Two cable trunks leave the top of a robot's turret at its centre and cross to the shoulder joint. They need one firm hold on the way, so that the moving arm doesn't tug at the turret's centre.

Measured from the swivel axis and the turret's top, a disc that is flat out to 166 mm radius:
- Hold the trunks 300 mm out and 60 mm up, heading outward. They are 20 and 12 mm thick and lie side by side, centres 7 mm left and 11 mm right.
- They arrive with moulded plugs of up to 34 mm and can't be threaded through a closed hole of cable size.
- Two M6 threads in the top, 118 mm out, 28 mm to either side.
- Bear 200 N downward at the trunks, from a fitter's hand, without lasting bend.
- No sharp edge against the cables.

300 are needed a year, for indoor use.

The trunks are held 134 mm beyond the turret's flat top, so this is a bracket: a flat foot with an upright end. I laser-cut it from 4.76 mm S355, fold it once at 7 mm inside radius, and paint it.

At 80 mm width, 200 N bends the foot most where the disc stops supporting it, 139 mm from the load at the foot's corners: 200 × 139 / (80 × 4.76² / 6) = 92 MPa, far below yield. It gives about 1 mm.

The upright is 100 mm high and has a 50 mm eye centred 60 mm up. The eye takes a slit rubber grommet that grips both trunks and covers the cut edge. A 26 mm slot opens the eye at the top, so the 20 mm trunk is laid in from above and the plugs never have to pass. Two 6.6 mm holes meet the threads. The corners are rounded to 10 mm for hands and cables: four outside, two at the slot's mouth and two where the slot meets the eye. Left square, the four along the slot would be sharp where the trunks are laid in. All round the outline, the slot and the eye, the edges are broken by 0.5 mm on both faces ahead of painting.

CAD program (build123d, mm):

```python
"""Harness guide."""

import math
from build123d import *

THICK_SHEET = 4.76
CLEARANCE = {3: 3.4, 4: 4.5, 5: 5.5, 6: 6.6, 8: 9, 10: 11, 12: 13.5, 16: 17.5, 20: 22}
GROMMET_HOLE = 50
X, Y, Z = Vector(1, 0, 0), Vector(0, 1, 0), Vector(0, 0, 1)
CUT = Mode.SUBTRACT


def across(axis, station):
    """The plane square to an axis. Its coordinates are the other two, in the order x, y, z."""
    return {"x": Plane.YZ.offset(station), "y": Plane.XZ.offset(-station), "z": Plane.XY.offset(station)}[axis]


def rect(u0, u1, v0, v1, r=0):
    return [(u0, v0, r), (u1, v0, r), (u1, v1, r), (u0, v1, r)]


def outline(plane, corners):
    """A sketch through corners (u, v) or (u, v, radius)."""
    area = sum(a[0] * b[1] - b[0] * a[1] for a, b in zip(corners, corners[1:] + corners[:1]))
    with BuildSketch(plane) as sketch:
        Polygon(*[c[:2] for c in (corners if area > 0 else corners[::-1])], align=None)
        for u, v, *r in corners:
            if r and r[0]:
                fillet(sketch.vertices().sort_by_distance((u, v, 0))[0], r[0])
    return sketch.sketch


def circle(plane, d, at=(0, 0)):
    with BuildSketch(plane) as sketch, Locations(at):
        Circle(d / 2)
    return sketch.sketch


def raised(sketch, axis, length, edge, draft, mode):
    way = {"x": X, "y": Y, "z": Z}[axis]
    solid = extrude(sketch, amount=abs(length), dir=way * math.copysign(1, length), taper=draft, mode=Mode.PRIVATE)
    if edge:
        ends = solid.faces().filter_by(Axis((0, 0, 0), way))
        solid = solid.fillet(edge, ends.edges())
    add(solid, mode=mode)


def block(axis, start, end, corners, edge=0, draft=0, mode=Mode.ADD):
    """Extrudes an outline along an axis, with its rims rounded by edge."""
    raised(outline(across(axis, start), corners), axis, end - start, edge, draft, mode)


def barrel(axis, start, end, d, at=(0, 0), edge=0, draft=0, mode=Mode.ADD):
    raised(circle(across(axis, start), d, at), axis, end - start, edge, draft, mode)


GUIDE_SCREWS = [(x, 118) for x in (-28, 28)]
GUIDE_W, GUIDE_Y0, GUIDE_Y1, GUIDE_H, GUIDE_EYE_Z, GUIDE_GAP, GUIDE_BEND, GUIDE_CORNER, GUIDE_BREAK = 80, 104, 300, 100, 60, 26, 7, 10, 0.5

with BuildPart() as guide:
    t = THICK_SHEET
    block("x", -GUIDE_W / 2, GUIDE_W / 2, [(GUIDE_Y0, 0), (GUIDE_Y1 + t, 0, GUIDE_BEND + t), (GUIDE_Y1 + t, GUIDE_H), (GUIDE_Y1, GUIDE_H), (GUIDE_Y1, t, GUIDE_BEND), (GUIDE_Y0, t)])
    barrel("y", GUIDE_Y1 - 1, GUIDE_Y1 + t + 1, GROMMET_HOLE, (0, GUIDE_EYE_Z), mode=CUT)
    block("y", GUIDE_Y1 - 1, GUIDE_Y1 + t + 1, rect(-GUIDE_GAP / 2, GUIDE_GAP / 2, GUIDE_EYE_Z, GUIDE_H + 1), mode=CUT)  # the trunks are laid in from above
    # The corners along the slot are rounded with the outer ones. That leaves one smooth outline, and the chamfer runs on from the slot all round it, on both faces
    fillet(guide.edges().filter_by(Axis.Z).group_by(Axis.Y)[0] + [e for e in guide.edges().filter_by(Axis.Y) if (e @ 0.5).Z > GUIDE_EYE_Z + 1], GUIDE_CORNER)
    chamfer([e for e in guide.edges().filter_by(Axis.Z) if abs((e @ 0.5).X) < GUIDE_GAP], GUIDE_BREAK)
    for at in GUIDE_SCREWS:
        barrel("z", 0, t, CLEARANCE[6], at, mode=CUT)

result = guide.part
```
